A 12B-1 roller chain from a 15-tooth sprocket at 71 rpm has to turn the spindle of a pipe facer at 18.7 rpm, with 600 N m in normal work and 1100 N m when a blade jams. The wheel for it sits against a spindle flange 200 mm across, on a register of 155.9 mm diameter and 2.5 mm length, with six M8 threads on a 178 mm circle. A fixed bearing hub up to 150 mm across reaches into its bore from the other side, and the greased case round it has an inner radius of 320 mm and is 25 mm deep from the flange. The whole facer is lifted by a hoist that takes 125 kg, and 200 wheels are needed a year.

The speeds fix the teeth: 15 x 71 / 18.7 = 57, which puts the chain on a pitch radius of 172.9 mm. A jam then pulls it with 1100 / 0.173 = 6.4 kN.

I start from a laser-cut C45 blank, face and bore it, drill it, and mill the teeth. They are 11.1 mm wide for the chain's 11.68 mm, with chamfered sides that lead the links on. Spread over 57 teeth at this speed, wear is slow enough to leave them unhardened.

The 156 mm bore centres on the register and clears the fixed hub by 3 mm. Six 9 mm holes take the M8 screws, each of which sees 1100 / 0.089 / 6 = 2.1 kN in a jam.

Because the tool is hoisted, nine 56 mm windows take out 1.9 kg. They begin where the flange ends, at 100 mm radius, and leave 31.6 mm between neighbours and nearly 11 mm of rim under the teeth.

The part in CadQuery (millimetres):

```python
"""Chain wheel, from the middle of its thickness; the spindle flange's face lies at z = -5.55."""

import math
import cadquery as cq

CLEAR = {3: 3.4, 4: 4.5, 5: 5.5, 6: 6.6, 8: 9, 10: 11}  # clearance holes by thread
CHAIN_PITCH = 19.05
ROLLER_D = 12.07
WHEEL_TEETH = 57
TOOTH_W = 11.1
TOOTH_TIP, TOOTH_CHAMFER = 4, (8, 1.5)  # height over the pitch circle; length and depth of the side chamfer
WHEEL_BORE = 156
WHEEL_CIRCLE = 178
WHEEL_WINDOW_D, WHEEL_WINDOW_CIRCLE, WHEEL_EDGE = 56, 256, 0.5


def polar(radius, angle, centre=(0, 0)):
    return (centre[0] + radius * math.cos(math.radians(angle)), centre[1] + radius * math.sin(math.radians(angle)))


def circle_spots(diameter, count, start=0):
    return [polar(diameter / 2, start + 360 * k / count) for k in range(count)]


def turned(*profile):
    """A round body about z from its half section (radius, z)."""
    return cq.Workplane("XZ").polyline(profile).close().revolve(360, (0, 0, 0), (0, 1, 0))


WHEEL_WINDOWS = circle_spots(WHEEL_WINDOW_CIRCLE, 9)


def pitch_radius(teeth):
    return CHAIN_PITCH / 2 / math.sin(math.pi / teeth)


def tip_radius(teeth):
    return round(2 * (pitch_radius(teeth) + TOOTH_TIP)) / 2


def tooth_gap(teeth):
    """One ISO 606 gap on +x: the roller's seat and two convex flanks, which end beyond the tips."""
    roller = (pitch_radius(teeth), 0)
    seat, flank, spread = 0.505 * ROLLER_D + 0.05, 0.12 * ROLLER_D * (teeth + 2), 65 - 45 / teeth
    centre = polar(seat + flank, 180 - spread, roller)
    sweep = math.degrees(ROLLER_D / flank)
    start, middle, end = [polar(flank, -spread + sweep * t, centre) for t in (0, 0.5, 1)]
    return (
        cq.Workplane("XY", origin=(0, 0, -TOOTH_W))
        .moveTo(*end)
        .threePointArc(middle, start)
        .threePointArc((roller[0] - seat, 0), (start[0], -start[1]))
        .threePointArc((middle[0], -middle[1]), (end[0], -end[1]))
        .close()
        .extrude(2 * TOOTH_W)
    )


def sprocket_blank(teeth, bore):
    """A plate wheel about z, turned with the side chamfers of its teeth."""
    tip, half, (length, depth) = tip_radius(teeth), TOOTH_W / 2, TOOTH_CHAMFER
    return turned((bore / 2, -half), (tip - length, -half), (tip, depth - half), (tip, half - depth), (tip - length, half), (bore / 2, half))


def toothed(blank, teeth):
    """The blank with its teeth cut, a gap on +x."""
    gap = tooth_gap(teeth).val()
    gaps = [gap.rotate(cq.Vector(0, 0, 0), cq.Vector(0, 0, 1), 360 * k / teeth) for k in range(teeth)]
    return cq.Workplane(obj=blank.val().cut(*gaps))


def chain_wheel_blank():
    return (
        sprocket_blank(WHEEL_TEETH, WHEEL_BORE)
        .edges("%CIRCLE")
        .edges(cq.selectors.RadiusNthSelector(0))
        .chamfer(WHEEL_EDGE)
    )


wheel = (
    chain_wheel_blank()
    .faces(">Z")
    .workplane(origin=(0, 0, 0))
    .pushPoints(circle_spots(WHEEL_CIRCLE, 6))
    .hole(CLEAR[8])
    .pushPoints(WHEEL_WINDOWS)
    .hole(WHEEL_WINDOW_D)
)

result = toothed(wheel, WHEEL_TEETH)
```
